A worm turns a robot's water cannon from side to side. Its housing is open at both ends: the motor closes one, and this cap closes the other and holds the worm's bearing.

Depths are from the housing's end face, on the worm's axis.

- Housing bore: 31.99 mm. The end face is a round seat, 55 mm across, but cut off where the housing ends: 22 mm above the axis, and 21.7 mm from it on the side away from the cannon's axis, where the corner is rounded to 3 mm.
- Four M4 threads, 10 mm deep, on a 40 mm circle, 45° from the housing's base plane.
- The bearing's outer ring, 32 mm across, lies 2 mm deep. A 0.5 mm shim lies on it and sets the play.
- The turning worm ends 1 mm below the face.
- Thrust on the cap: 3.9 kN at worst.
- Outdoors, splashed with fire water.
- 200 a year.

The cap has to press on the bearing's outer ring only. A short spigot does this: 31.9 mm outside, 26 mm inside and 1.5 mm long, which is the 2 mm depth less the shim. Inside the spigot the cap's face is flat, and the worm's end passes it with 1 mm to spare.

I turn it from 6061-T6 and anodise it against the wet. At 3.9 kN the spigot presses with 16 MPa, and each of the four M4 screws carries just under 1 kN, about 110 MPa.

The screws are countersunk, so no head stands out to catch. Their sinks reach a 49.2 mm circle. A 51 mm disc holds them whole and leaves 2 mm to the 55 mm circle of the seat. Where the seat is cut off, the disc overhangs the housing, by 3.5 mm at the top and 3.8 mm on the outer side. The disc is 17 mm thick, more than the thrust asks for.

CAD program (CadQuery, mm):

```python
"""Slew worm cap."""

import cadquery as cq

ADAPTER_PCD = 40
SLEW_CAP_T = 17
SHIM_T = 0.5  # nominal: the fitter picks the shim that sets the bearings' end play

piece = cq.Workplane("XY").circle(51 / 2).extrude(SLEW_CAP_T).faces(">Z").edges().chamfer(0.5)

spigot = (
    cq.Workplane("XY")
    .circle(31.9 / 2)
    .circle(26 / 2)
    .extrude(SHIM_T - 2)
    .faces("<Z")
    .edges(cq.selectors.RadiusNthSelector(-1))
    .chamfer(0.3)
)

result = (
    piece.union(spigot)
    .faces(">Z")
    .workplane(origin=(0, 0, SLEW_CAP_T))
    .polarArray(ADAPTER_PCD / 2, 45, 360, 4)
    .cskHole(4.5, 9.2, 90)
)
```
